This part carries the motor inside a robot's hip drive. Measure from the housing's rear face, forward positive. The housing is 84 mm across with a 71 mm bore, and has three M3 threads on a 77.5 mm circle at 30°, 150° and 270°. Keep its six M4 threads on that circle, at 0°, 60° and so on, reachable from behind.

The stator has a 34 mm bore and lies from 3.5 to 19.5 mm; its windings stand 2 mm further back, out to 60 mm across. Three leads run backwards at 23 mm radius, at 245°, 270° and 295°. The rotor shaft turns in two 10 x 19 x 5 ball bearings, side by side from 9.5 to 19.5 mm. Its magnet ring, 28 mm across, turns between -1 and 2 mm. Behind, a cover meets the part at -1.5 mm and a 70.9 mm circuit board rests on it at -3.5 mm.

Peak motor torque is 3.2 N m, and the stator's heat must reach the housing. We need 400 a year.

Everything here shares one axis, so I turn it from 6061 bar, which also conducts the stator's heat outward. A 34 mm boss carries the stator, which is bonded on: 3.2 N m at 17 mm radius is 188 N over 1,709 mm², only 0.11 MPa, so it needs no key.

The boss is bored from the front for both bearings, which stop against a 1 mm lip. Eight blind 3.5 mm holes lighten the wall between bearings and stator.

Behind the stator I turn a well for the windings and leave a 2.5 mm plate with three 3.4 mm holes for the leads. A 70.95 mm pilot centres the hub in the housing, and a 1.5 mm flange is clamped between housing and cover, with clearance holes for the M3 and M4 screws. At the back, a 29 mm recess gives the magnet ring 0.5 mm of room all round, and a thin rim holds the board 2 mm off the cover's joint.

The part in CadQuery (millimetres):

```python
"""Roll stator hub. Z runs forward from the drive's output face; the housing's rear face lies at z = -51.5."""

import cadquery as cq

CLEAR = {2.5: 2.9, 3: 3.4, 4: 4.5, 5: 5.5}
SLIP = 0.05
RACE = 0.01
LEAD_IN = 0.3
HUB_PLATE, HUB_FLANGE, HUB_PILOT = 2.5, 1.5, 2.5
COVER_ROOM = 6
BOARD_GAP = 2
BOARD_LEDGE = 1.5
END_TURNS = 2
STATOR_SHOULDER = 2

d, bore, circle, length, floor = 84, 71, 77.5, 62, 3
screw, lid_screw = 4, 3
gear_end = 27
lead_radius = 23
stator_bore = 34
bearing_d, bearing_width = 19, 5
track_d, track_thick, track_back = 28, 3, 0.5

cover_face = floor + COVER_ROOM - length
hub_face = cover_face + HUB_PLATE
boss_face = -gear_end - 5
track_recess = cover_face + track_back + track_thick + 0.3

# The turned body, before the winding well and the holes are cut.
top, pilot, back = boss_face, (bore - SLIP) / 2, cover_face
neck, seat_r, pair, track = stator_bore / 2, (bearing_d - RACE) / 2, 2 * bearing_width, track_d / 2 + 0.5
step, front, rim = hub_face + END_TURNS + 0.5, back + HUB_FLANGE, bore / 2 - BOARD_LEDGE
shoulder = neck + STATOR_SHOULDER

hub = (
    cq.Workplane("XZ")
    .polyline([
        (seat_r, top - LEAD_IN),
        (seat_r + LEAD_IN, top),
        (neck - LEAD_IN, top),
        (neck, top - LEAD_IN),
        (neck, step),
        (shoulder, step),
        (shoulder, front + HUB_PILOT),
        (pilot - LEAD_IN, front + HUB_PILOT),
        (pilot, front + HUB_PILOT - LEAD_IN),
        (pilot, front),
        (d / 2, front),
        (d / 2, back),
        (pilot, back),
        (pilot, back - BOARD_GAP + LEAD_IN),
        (pilot - LEAD_IN, back - BOARD_GAP),
        (rim, back - BOARD_GAP),
        (rim, back),
        (track, back),
        (track, track_recess),
        (seat_r - 1, track_recess),
        (seat_r - 1, top - pair),
        (seat_r, top - pair),
    ])
    .close()
    .revolve(360, (0, 0, 0), (0, 1, 0))
)

plate = cq.Workplane("XY", origin=(0, 0, hub_face))
well = plate.circle(rim).circle(shoulder).extrude(HUB_PILOT)  # well for the winding
mount_screws = plate.polarArray(circle / 2, 0, 360, 6).circle(CLEAR[screw] / 2).extrude(-HUB_PLATE)
lid_screws = plate.polarArray(circle / 2, 30, 360, 3).circle(CLEAR[lid_screw] / 2).extrude(-HUB_PLATE)
leads = plate.polarArray(lead_radius, 245, 50, 3).circle(3.4 / 2).extrude(-HUB_PLATE)

# Ring of blind holes in the boss, midway between the bearing seat and the neck
boss_holes = (
    cq.Workplane("XY", origin=(0, 0, top))
    .polarArray((neck + bearing_d / 2) / 2, 0, 360, 8)
    .circle(round(neck - bearing_d / 2 - 4, 1) / 2)
    .extrude(-(top - track_recess - 1.7))
)

result = hub.cut(well).cut(mount_screws).cut(lid_screws).cut(leads).cut(boss_holes)
```
